At three joints of a robot arm, two rows of screw heads and a narrow gap between the links lie open. Cover them with something that students can take off by hand, without dismantling the arm.

Datum is the joint's middle plane. On each side the links have a round neck, 82.8 mm across, from 2 to 12.3 mm. The screw heads are flush in these necks, 7 mm from the plane. Past 12.3 mm the links' skin is about 86 mm across, and the cover should look level with it; in places the room ends at 89 mm.

The links turn against each other at up to 36 degrees a second, and the cover must not bind them. It carries no load. 15 a year.

A closed ring could not pass the links, so this is a thin band, split at one place, that is sprung open and clipped on. It is printed in nylon powder: PA12 bends without cracking, slides on painted metal, and needs no mould for 15 pieces.

The inside is 83.0 mm across, 0.1 mm clear of the necks all round, so one link can turn inside it. The outside is 86 mm, level with the skin. At 24 mm wide it covers both screw rows and leaves 0.3 mm to the skin at each edge.

That makes the wall 1.5 mm. Even if the band were opened out quite flat, its surface would stretch only 0.75 / 42.25 = 1.8 %, which nylon bears. The split is 1 degree, about 0.75 mm, so hardly any dirt gets in. The outer edges have a 0.5 mm chamfer.

The model, in CadQuery:

```python
"""Large cover ring."""

import cadquery as cq

neck, ring_d, ring_w = 82.8, 86, 24  # shell seat and cover ring
RING_SPLIT = 1  # degrees
cut = 0.5

inner, outer = neck / 2 + 0.1, ring_d / 2
ring = (
    cq.Workplane("XZ")
    .polyline([
        (inner, -ring_w / 2),
        (outer - cut, -ring_w / 2),
        (outer, -ring_w / 2 + cut),
        (outer, ring_w / 2 - cut),
        (outer - cut, ring_w / 2),
        (inner, ring_w / 2),
    ])
    .close()
    .revolve(360 - RING_SPLIT, (0, 0, 0), (0, 1, 0))
)

result = ring
```
